We need the visible front and sides of a wall-hung electrical case, 3,000 a year, removable toward the front for service. Datum: x = 0 at mid-width, y = 0 on the back, front toward -y, z = 0 at the cover's lower edge.

It wraps a bottom shelf (underside at z = 5) and a top plate (upper face at z = 530.5) of the same outline: sides at x = ±148.9, R9.9 corners, 17° facets, a 38° crease, and a front bow of R748.9 with its crown at y = -151.9.

The case's back has 45° wings from (±127.9, 0) to (±147.7, -19.8). They hold M3 nuts at z = 40, 266.5 and 493, whose axes cross the cover's outside at (±143.6, -14.6).

A bezel of 120 x 160, centred at z = 103, seats on the bow and needs an opening of 112 x 152. No screws should show from the front.

Sheet steel DC01, 0.8 mm, suits a part this large at 3,000 a year without big dies. It is laser-cut, the bow is rolled while the blank is flat, the rest is bent on a brake, and it is powder-coated.

The section stands 0.3 mm off shelf and plate. One punch makes the crease and, in two strokes, each corner, at R11 outside.

Each side ends in a 15 mm return folded 45° behind the wing. The return stiffens the free edge and takes the three screws where nobody sees them. Its inner edge lies about 9 mm inside the wing's tip, so each side must be sprung out about 10 mm as the cover goes on; thin sheet allows that.

The screw holes are 4 mm for M3, to take up the spread of the bends. At 533 mm high, the cover's rim stands 2.5 mm above the top plate. The outline's edges are broken by 0.2 mm.

CAD program (CadQuery, mm):

```python
"""Cover."""

import math
import cadquery as cq

WIDTH = 300
BLANK_R = 2  # corners of the blanks
EDGE_BREAK = 0.2  # brushed off the edges of the cover's outline
WIDE_M3 = 4
COVER_T = 0.8
COVER_R = 1
COVER_H = 533
FRONT_Y = -153
BOW_R, BOW_ANGLE = 750, 9
CREASE_R, CREASE_ANGLE, CREASE_FLAT = 11, 38, 4
FACET_ANGLE = 17
CORNER_R = CREASE_R  # two strokes of the same punch
LAND = 1  # flat between bow and crease, and between the strokes of a corner
RETURN_Y, RETURN_L, WING_ANGLE = -21, 15, 45
RETURN_SCREW = 9  # from the cover's rear corner
RETURN_SCREW_Z = (40, 266.5, 493)
PANEL_CUT, PANEL_CUT_R = (112, 152), 1
BEZEL_AT = 103
UP = (0, 0, 1)


def sin(angle):
    return math.sin(math.radians(angle))


def cos(angle):
    return math.cos(math.radians(angle))


def tan(angle):
    return math.tan(math.radians(angle))


def polar(radius, angle):
    return cq.Vector(radius * cos(angle), radius * sin(angle), 0)


def trail(start, heading, steps, left=0):
    """Edges beside a run of steps: a number is a straight, (radius, angle) a bend, positive to the left."""
    at, edges = cq.Vector(*start), []
    for step in steps:
        if isinstance(step, tuple):
            radius, angle = step
            reach = math.copysign(radius, angle)
            centre = at + polar(reach, heading + 90)
            edges.append(cq.Edge.makeThreePointArc(*(centre + polar(left - reach, heading + 90 + angle * f) for f in (0, 0.5, 1))))
            heading += angle
            at = centre - polar(reach, heading + 90)
        else:
            aside = at + polar(left, heading + 90)
            edges.append(cq.Edge.makeLine(aside, aside + polar(step, heading)))
            at += polar(step, heading)
    return edges


def sheet_section(start, heading, steps, thickness):
    """The section of a bent sheet that lies to the left of its run."""
    near, far = trail(start, heading, steps), trail(start, heading, steps, thickness)
    return cq.Wire.assembleEdges([
        *near,
        cq.Edge.makeLine(near[-1].endPoint(), far[-1].endPoint()),
        *reversed(far),
        cq.Edge.makeLine(far[0].startPoint(), near[0].startPoint()),
    ])


def cover_steps():
    """The outside of the cover's right half, from the crown to the edge of the return."""
    front = [(BOW_R, BOW_ANGLE), LAND, (CREASE_R, CREASE_ANGLE - BOW_ANGLE), CREASE_FLAT, (COVER_R, FACET_ANGLE - CREASE_ANGLE)]
    stroke = (CORNER_R, (90 - FACET_ANGLE) / 2)
    corner = [stroke, LAND, stroke]
    end = trail((0, FRONT_Y), 0, [*front, *corner])[-1].endPoint()
    facet = (WIDTH / 2 - end.x) / cos(FACET_ANGLE)
    side = RETURN_Y - end.y - facet * sin(FACET_ANGLE)
    bend_r = COVER_R + COVER_T
    back = bend_r * tan(WING_ANGLE / 2)
    return [*front, facet, *corner, side - back, (bend_r, WING_ANGLE), RETURN_L - back]


COVER_RUN = ((0, FRONT_Y), 0, cover_steps(), COVER_T)


def is_cut_edge(edge):
    """The sharp edges along the sheet's outline, without those across its thickness and along its bends."""
    return all(abs(edge.Length() - length) > 0.01 for length in (COVER_T, COVER_H))


cover = (
    cq.Workplane("XY")
    .add(sheet_section(*COVER_RUN))
    .toPending()
    .extrude(COVER_H)
    .faces(">Y")
    .edges("not |Z")
    .fillet(BLANK_R)
    .mirror("YZ", union=True)
)
cover = cover.edges().filter(is_cut_edge).chamfer(EDGE_BREAK)

panel_cut = (
    cq.Workplane("XZ", origin=(0, FRONT_Y, BEZEL_AT))
    .placeSketch(cq.Sketch().rect(*PANEL_CUT).vertices().fillet(PANEL_CUT_R))
    .extrude(10, both=True)
)

screw_line = cq.Vector(WIDTH / 2, RETURN_Y, 0) + polar(RETURN_SCREW, 90 + WING_ANGLE)
wing_holes = (
    cq.Workplane(cq.Plane(origin=screw_line, xDir=UP, normal=polar(1, 180 + WING_ANGLE)))
    .pushPoints([(z, 0) for z in RETURN_SCREW_Z])
    .circle(WIDE_M3 / 2)
    .extrude(5, both=True)
)

result = cover.cut(panel_cut).cut(wing_holes).cut(wing_holes.mirror("YZ"))
```
